Something has to hold the outer ring of a rotary table's ball bearing down in its aluminium housing. The table may be pulled along its axis with 40 N, and the ring must not rattle or creep.

Datum is the bearing's front face. The bearing is 26 mm outside, and its outer ring begins at 20.4 mm across. The housing has a round recess 37.4 mm across, its floor 0.2 mm below the datum, with three M2.5 threads on a 31 mm circle. The screws we stock for them have heads 1.4 mm high, and are tightened to only 0.15 N m. Through the middle passes a turning skirt 19.5 mm across, and the underside of the table turns 3 mm above the datum. Workshop air with oil mist. We'll need 4,000 a year.

The table leaves 3 mm above the bearing, and the screw heads take 1.4 of that. A flat ring 1.2 mm thick leaves 0.4 mm of air over the heads.

It is a plain outline with three holes, so it is laser cut from sheet, quenched and tempered, tumbled and zinc plated. At 4,000 a year that needs no die.

The 23 mm bore covers 1.5 mm of the outer ring all round and stays well clear of the turning skirt. The outside is 36.8 mm, which drops into the recess with 0.3 mm to spare on each side. The holes are 2.8 mm for M2.5 screws.

Because the bearing stands 0.2 mm proud of the recess floor, the collar rests on the bearing and not on the housing. The screws pull 2.5 mm outside the bearing's edge, so the plate stays slightly bent and keeps pressing. A strong alloy steel, 42CrMo4, suits that constant bending. It is tempered to 28 to 32 HRC after cutting, because the laser leaves hard edges, and hydrogen from the zinc bath could crack them while the plate is bent.

The model, in FreeCAD:

```python
"""Ring collar."""

from math import cos, radians, sin

import FreeCAD as App
import Part
from FreeCAD import Vector

COLLAR_D = 36.8
COLLAR_BORE = 23
COLLAR_T = 1.2
COLLAR_PCD = 31
M25_CLEAR = 2.8


def polar(radius, angle):
    return radius * cos(radians(angle)), radius * sin(radians(angle))


def bolt_circle(diameter, count, first):
    return [polar(diameter / 2, first + k * 360 / count) for k in range(count)]


COLLAR_SPOTS = bolt_circle(COLLAR_PCD, 3, 30)

collar = Part.makeCylinder(COLLAR_D / 2, COLLAR_T)
holes = [Part.makeCylinder(COLLAR_BORE / 2, COLLAR_T)]
for x, y in COLLAR_SPOTS:
    holes.append(Part.makeCylinder(M25_CLEAR / 2, COLLAR_T, Vector(x, y, 0)))
collar = collar.cut(holes)

result = collar
Part.show(result)
```
